When an operator lifts a router spindle out to change the bit and drops it back, it must return to the same height; this part sets that height. It stays on the spindle. The spindle's body is 44.98 mm across, with a 54 mm shoulder that must stop 8.5 mm above the top face of its holder. That face has a flat land from 46 to 48 mm diameter round the bore, then an open channel from 48 to 62 mm, through which cooling air has to enter from above. The ring carries the spindle's 22 N of weight and up to 100 N of pull from the bit. There are chips and dust about. 150 a year.

The height has to come from solid contact, not from friction. The ring is 8.5 mm high and fills the space between shoulder and holder, so the load passes straight through it. On the narrow land, 122 N makes about 0.8 MPa.

The outside is 58 mm, which leaves a gap 2 mm wide all round to the channel's 62 mm edge for the cooling air. The bore is 45.02 mm, a sliding fit on the body.

Three M3 set screws through the wall keep the ring on the spindle when it is lifted out. Nine blind 2.8 mm holes between them take a pin spanner. The ring is closed, because no screw would draw a slit shut, and the set screws would push it open. At the usual 0.9 N m each presses with about 1500 N, which would bend a slit ring with some 650 MPa, and 303 yields at about 240. The closed ring sees about 190 MPa at the screw holes, and its bore slides on to the body as it is. Stainless 303 stays clean and bright with handling. It is turned off tube and cross-drilled in an indexing jig.

CAD program (OpenSCAD, mm):

```openscad
// Stop ring.

$fn = 96;

SEAT_D = 45;
RING_D = 58;
RING_H = 8.5;
RING_HOLES = 12;

RING_ANGLES = [for (k = [0 : RING_HOLES - 1]) (k + 0.5) * 360 / RING_HOLES];
RING_SCREW_ANGLES = [for (k = [2 : 4 : RING_HOLES - 1]) RING_ANGLES[k]];
RING_SPANNER_ANGLES = [for (k = [0 : RING_HOLES - 1]) if (k % 4 != 2) RING_ANGLES[k]];
RING_WALL = (RING_D - SEAT_D) / 2;

eps = 0.01;

module sleeve(bore, d, length, edge = 0.3) {
    rotate_extrude($fn = 360)
        polygon([
            [d / 2 - edge, 0],
            [d / 2, edge],
            [d / 2, length - edge],
            [d / 2 - edge, length],
            [bore / 2 + edge, length],
            [bore / 2, length - edge],
            [bore / 2, edge],
            [bore / 2 + edge, 0]
        ]);
}

// Radial holes from the outside of the ring, at half its height
module drill(d, depth, angles) {
    for (a = angles)
        rotate([0, 0, a])
            translate([RING_D / 2 - depth, 0, RING_H / 2])
                rotate([0, 90, 0])
                    cylinder(d = d, h = depth + eps);
}

difference() {
    sleeve(SEAT_D + 0.02, RING_D, RING_H);  // closed: with a slit it would yield under its set screws

    // set screw
    drill(3, RING_WALL + 0.2, RING_SCREW_ANGLES);

    // spanner hole
    drill(2.8, 4, RING_SPANNER_ANGLES);
}
```
